We need the large gear of a right-angle drive that turns a toy drone's rotor at up to 5,000 rpm with 7 mN m. Heights count from the arm's joint plane, radii from the rotor's axis.

1. The pinion lies level above it, axis at 6.3 mm, reaching from radius 9 to 12.5. It has 8 teeth of module 0.4 and 20°, shifted by 0.5, with tip radius 2.14 and root radius 1.24 mm.
2. The ratio is 6.5 to 1.
3. It is pressed on a knurled 2 mm shaft, up to a collar whose underside is at 8.14 mm.
4. A fixed bush below ends at 0.5 mm and must never be touched.
5. The pod's wall is at radius 11.1 mm.
6. The shaft rises 0.06 mm in flight and sinks 0.06 at rest; the teeth must mesh in both places.
7. Four per craft, 800,000 a year.

The ratio asks for 52 teeth, moulded on the upper face of a 1 mm disc. Tooth load is only 7/10.4 = 0.7 N, so PA6 is strong enough.

The tooth band runs from radius 10 to 10.8 mm. The pinion's involute starts at a base radius of 1.50 mm, which corresponds to 1.50 x 6.5 = 9.8 mm here, so teeth further in would have nothing to roll on. Outside, the rim stays about 0.25 mm from the pod's wall. Each tooth changes its shape along the band to match the pinion, less 0.12 mm of backlash.

The teeth are 0.9 mm high. They work 0.8 mm deep in flight and 0.68 at rest.

The hub is 4.2 mm thick and its bore 1.92 mm, a press fit on the knurl. Its upper end meets the collar, which sets the gear's height. The lower end stops 0.9 mm above the bush, leaving room for the gate's stub and for swelling in damp air.

CAD program (FreeCAD, mm):

```python
"""Crown gear. z = 0 is the root of the teeth, which point up at the pinion. It is pressed up to the shaft's collar, and its hub, with the gate on its end, stays clear of the lower bush.
The teeth work 0.8 deep in flight and 0.68 at rest, with a contact ratio of 1.29 and 1.17."""

import math
import FreeCAD as App
import Part
from FreeCAD import Vector

DRAFT = 0.7
KNURL_PRESS = 0.08
ARM_WALL = 1.1
COVER_H = 2.6
BOSS_TOP = 12
MOTOR_Z = 6.3
MODULE, PINION_TEETH, CROWN_TEETH, PRESSURE, SHIFT, BACKLASH, TIP_ROOM = 0.4, 8, 52, 20, 0.5, 0.12, 0.1
PINION_ROOT = 1.24
PINION_TIP = 2.14
CROWN_FACE, CROWN_WEB, CROWN_HUB_D, CROWN_HOLES = (10, 10.8), 1, 4.2, 6
SHAFT_D = 2
BUSH_H = 2
SHAFT_COLLAR = (3.2, 0.8)
END_PLAY = 0.06
HUB_GAP = 0.9
RATIO = CROWN_TEETH / PINION_TEETH
UPPER_BUSH_Z, LOWER_BUSH_Z = BOSS_TOP - 1 - BUSH_H, ARM_WALL - COVER_H
COLLAR_Z = UPPER_BUSH_Z - END_PLAY - SHAFT_COLLAR[1]
CROWN_ROOT = MOTOR_Z - PINION_TIP - TIP_ROOM - END_PLAY


def cos(degrees):
    return math.cos(math.radians(degrees))


def tan(degrees):
    return math.tan(math.radians(degrees))


def post(d, z0, z1, draft=DRAFT):
    """A round boss or cored hole, d across at z0, that narrows toward z1."""
    base, way, height = Vector(0, 0, z0), Vector(0, 0, z1 - z0), abs(z1 - z0)
    if draft:
        return Part.makeCone(d / 2, d / 2 - height * tan(draft), height, base, way)
    return Part.makeCylinder(d / 2, height, base, way)


def lead_in(d, z, way, size=0.25):
    """The chamfer at the mouth of a bore that runs from z along way."""
    return post(d + 2 * size, z, z + way * (size + 0.1), 45)


def involute(degrees):
    return tan(degrees) - math.radians(degrees)


def pinion_half_tooth(r):
    """Half the angle that a pinion tooth takes up at this radius, in radians."""
    pitch = MODULE * PINION_TEETH / 2
    angle = math.degrees(math.acos(min(pitch * cos(PRESSURE) / r, 1)))
    return MODULE * (math.pi + 4 * SHIFT * tan(PRESSURE)) / (4 * pitch) + involute(PRESSURE) - involute(angle)


def crown_tooth_section(r):
    """At each radius the tooth is that of the rack which rolls on the pinion there, less the backlash, with the rotor lifted as in flight."""
    rolls = r / RATIO
    slope = math.tan(math.acos(MODULE * PINION_TEETH / 2 * cos(PRESSURE) / rolls))
    half = (2 * math.pi * r / CROWN_TEETH - BACKLASH) / 2 - rolls * pinion_half_tooth(rolls)
    foot, top = [(half + (PINION_TIP + TIP_ROOM - rolls - z) * slope, z) for z in (0, PINION_TIP - PINION_ROOT)]
    points = [Vector(r, -foot[0], 0), Vector(r, foot[0], 0), Vector(r, *top), Vector(r, -top[0], top[1])]
    return Part.makePolygon(points + points[:1])


top, bottom = COLLAR_Z - CROWN_ROOT, LOWER_BUSH_Z + BUSH_H + HUB_GAP - CROWN_ROOT
origin, axis = Vector(0, 0, 0), Vector(0, 0, 1)

gear = Part.makeCylinder(CROWN_FACE[1] + 0.05, CROWN_WEB, Vector(0, 0, -CROWN_WEB))
hole = Part.makeCylinder(1.9, CROWN_WEB + 2, Vector(5.9, 0, -CROWN_WEB - 1))
gear = gear.cut([hole.rotated(origin, axis, i * 360 / CROWN_HOLES) for i in range(CROWN_HOLES)])

hub = [post(CROWN_HUB_D, 0, top), post(CROWN_HUB_D, -CROWN_WEB, bottom)]
tooth = Part.makeLoft([crown_tooth_section(r) for r in CROWN_FACE], True, True)
teeth = [tooth.rotated(origin, axis, (i + 0.5) * 360 / CROWN_TEETH) for i in range(CROWN_TEETH)]
gear = gear.multiFuse(hub + teeth).removeSplitter()

gear = gear.cut([post(SHAFT_D - KNURL_PRESS, bottom, top, draft=0), lead_in(SHAFT_D - KNURL_PRESS, top, -1, size=0.2)])

result = gear
Part.show(result)
```
